The foot of a floor-standing welding robot carries 181 kg and an overturning moment of 1,600 N·m on four M16 bolts on a 300 mm square; 1,200 are needed a year. Measured up from the floor, the swivel's reducer seats at 146 mm with a 222 mm flange and twelve M8 screws on a 206 mm circle, its 190 mm body reaches 30 mm lower, and the 240 mm swivel turns above 183 mm, with a 26 mm stop pin that hangs 22 mm from it at 138 mm radius, 135° anticlockwise from the rear as seen from above when the axis stands at zero, and must be met just past 170° each way. A connector box bolts on 180 mm behind the axis, with four M6 screws at ±80 mm across and 44 and 104 mm up, and its cables must lie in a loose turn beneath the reducer before they rise through it. Four M12 eye bolts in the foot sling the whole robot until it stands, and a two-pin gauge that sets the axis's zero needs a 4 mm hole 173 mm up, 70° anticlockwise from the rear.

The cables need a wide room under a narrow reducer seat, so the base is a bell with a floor. Sand casting in ductile iron makes that with one core. The room is 282 mm across and reaches up to 118 mm; its floor is 8 mm thick and its walls about 9 mm. A tunnel with a mouth of 136 × 84 mm joins it to the connector box.

The reducer's seat is bored to 224 mm for the flange and 190 mm for the body. Under it the iron is 28 mm deep, enough for the blind M8 threads.

The 350 mm foot stands on four 48 mm pads, 4 mm proud, so only the pads need milling flat. Over the bolts' diagonal the moment pulls with 1,600 / 0.424 = 3.8 kN on one bolt, little for an M16.

A rib on the outside, 17 mm wide at its lower end and about 14 mm at its top, meets the stop pin.

The part in CadQuery (millimetres):

```python
"""Base."""

import math
import cadquery as cq

METRIC = {6: (1, 5, 6.6), 8: (1.25, 6.8, 9), 12: (1.75, 10.2, 13.5)}  # pitch, drill, clear
DRILL_POINT = 0.18  # height of a 140 degree point, in diameters


def level(z):
    """Workplane (x, y), looking up."""
    return cq.Workplane("XY", origin=(0, 0, z))


def across(x):
    """Workplane (y, z), looking to the rear."""
    return cq.Workplane("YZ", origin=(x, 0, 0))


def polar(radius, angle):
    return radius * math.cos(math.radians(angle)), radius * math.sin(math.radians(angle))


def ring(circle, count, start=0):
    return [polar(circle / 2, start + 360 * k / count) for k in range(count)]


def corners(x0, x1, y0, y1, *radius):
    return [(x0, y0, *radius), (x1, y0, *radius), (x1, y1, *radius), (x0, y1, *radius)]


def outline(plane, points):
    """A closed wire through corners (x, y) or (x, y, radius)."""
    spots, turns = [cq.Vector(p[0], p[1]) for p in points], []
    for k, point in enumerate(points):
        here = spots[k]
        turn = [here]
        if len(point) > 2:
            back = (spots[k - 1] - here).normalized()
            ahead = (spots[(k + 1) % len(spots)] - here).normalized()
            half = math.acos(back.dot(ahead)) / 2
            leg, rise = point[2] / math.tan(half), point[2] / math.sin(half) - point[2]
            turn = [here + back * leg, here + (back + ahead).normalized() * rise, here + ahead * leg]
        turns.append([(v.x, v.y) for v in turn])
    wire = plane.moveTo(*turns[0][0])
    for k, turn in enumerate(turns):
        if k:
            wire = wire.lineTo(*turn[0])
        if len(turn) > 1:
            wire = wire.threePointArc(turn[1], turn[2])
    return wire.close()


def turned(profile):
    """Revolves corners (radius, height) about the z axis."""
    return outline(cq.Workplane("XZ"), profile).revolve(360, (0, 0, 0), (0, 1, 0))


def tapped(size, length, grip, points, plane):
    """Tapped holes for a screw pattern. The plane is the joint face; grip is the clamped thickness."""
    pitch, drill, _ = METRIC[size]
    r, core = size / 2, drill / 2
    thread_depth = math.ceil(length - grip + 1.5 * pitch)
    end = math.ceil(thread_depth + 2 * pitch)
    hole = turned([(0, 0.01), (r, 0.01), (r, -thread_depth), (core, -thread_depth), (core, -end),
                   (0, -end - 2 * core * DRILL_POINT)]).val()
    return plane.pushPoints(points).eachpoint(lambda spot: hole.moved(spot), True)


J1_BODY, J1_FLANGE, J1_GEAR_SEAT, J1_RIM = 190, 222, 40, 20
FOOT, FOOT_THICK, FOOT_HOLES, FOOT_HOLE = 350, 20, 300, 18  # four M16 floor bolts on a 300 square
FEET, FOOT_SPOT = corners(-FOOT_HOLES / 2, FOOT_HOLES / 2, -FOOT_HOLES / 2, FOOT_HOLES / 2), 34
FOOT_PAD, FOOT_RELIEF, DRAINS = 48, 4, ring(150, 6, 45)
BASE_TOP, WAIST, J1_FACE, TUNNEL_END = 180, 240, 186, 180
J1_SEAT = J1_FACE - J1_GEAR_SEAT
J1_STOP_RADIUS, J1_STOP_ANGLE = 138, 135  # a buffer under the swivel meets a rib of the base at 171.7 degrees each way
TRANSPORT_POINTS = [(x, side * y) for x, y in ((-150, 105), (105, 150)) for side in (-1, 1)]
ZERO_DIAMETER, ZERO_DEPTH = 4, 5

foot = (
    outline(level(FOOT_RELIEF), corners(-FOOT / 2, FOOT / 2, -FOOT / 2, FOOT / 2, 25))
    .extrude(FOOT_THICK - FOOT_RELIEF, taper=2)
    .faces(">Z").edges().fillet(3)
)
foot_pads = (
    cq.Workplane(cq.Plane((0, 0, FOOT_RELIEF), (1, 0, 0), (0, 0, -1)))
    .pushPoints(FEET)
    .circle(FOOT_PAD / 2)
    .extrude(FOOT_RELIEF, taper=3)
)
column = turned([(0, 10), (160, 10), (159, FOOT_THICK - 1), (151, FOOT_THICK + 5, 10), (148, 105, 40),
                 (WAIST / 2 + 2, 148, 40), (WAIST / 2, BASE_TOP), (0, BASE_TOP)])
# cable tunnel
tunnel = (
    outline(level(FOOT_RELIEF), corners(60, TUNNEL_END + 30, -98, 98, 14))
    .extrude(119, taper=2)
    .faces(">Z").edges().fillet(10)
)
tunnel_end = outline(across(TUNNEL_END), corners(-120, 120, -1, 140)).extrude(50)
# J1 stop rib
stop_rib = (
    outline(level(90), corners(112, J1_STOP_RADIUS + 9, -8.5, 8.5, 4))
    .extrude(BASE_TOP - 90, taper=1)
    .rotate((0, 0, 0), (0, 0, 1), J1_STOP_ANGLE + 180)
)
base = foot.union(foot_pads).union(column).union(tunnel).cut(tunnel_end).union(stop_rib)

room = turned([(0, 12), (141, 12, 8), (139, 98, 20), (122, 118, 8), (92, 118), (92, J1_SEAT + 3), (109, J1_SEAT + 3),
               (109, BASE_TOP + 10), (0, BASE_TOP + 10)])
room = room.union(outline(across(90), corners(-68, 68, 24, 108, 14)).extrude(TUNNEL_END - 80))

# gear seat, with lead-in chamfers
flange_r, body_r, lead_in = J1_FLANGE / 2 + 1, J1_BODY / 2, 0.5
gear_seat = turned([(0, BASE_TOP), (flange_r + lead_in, BASE_TOP), (flange_r, BASE_TOP - lead_in), (flange_r, J1_SEAT),
                    (body_r + lead_in, J1_SEAT), (body_r, J1_SEAT - lead_in), (body_r, J1_SEAT - 30), (0, J1_SEAT - 30)])
base = base.cut(room).cut(gear_seat)

# floor bolts with spot faces, and drains
base = (
    base.copyWorkplane(level(FOOT_THICK))
    .pushPoints(FEET)
    .cboreHole(FOOT_HOLE, FOOT_SPOT, 2)
    .copyWorkplane(level(FOOT_THICK))
    .pushPoints(DRAINS)
    .hole(METRIC[8][2])
)

base = base.cut(tapped(8, 35, J1_RIM, ring(206, 12, 15), level(J1_SEAT)))
base = base.cut(tapped(6, 20, 9, corners(-80, 80, 44, 104), across(TUNNEL_END)))
base = base.cut(tapped(12, 18, 0, TRANSPORT_POINTS, level(FOOT_THICK)))

# reamed zero hole
zero_hole = (
    cq.Workplane("YZ", origin=(WAIST / 2 + 0.4 + 1, 0, BASE_TOP - 7))
    .circle(ZERO_DIAMETER / 2)
    .extrude(-ZERO_DEPTH - 1)
    .rotate((0, 0, 0), (0, 0, 1), 70)
)

result = base.cut(zero_hole)
```
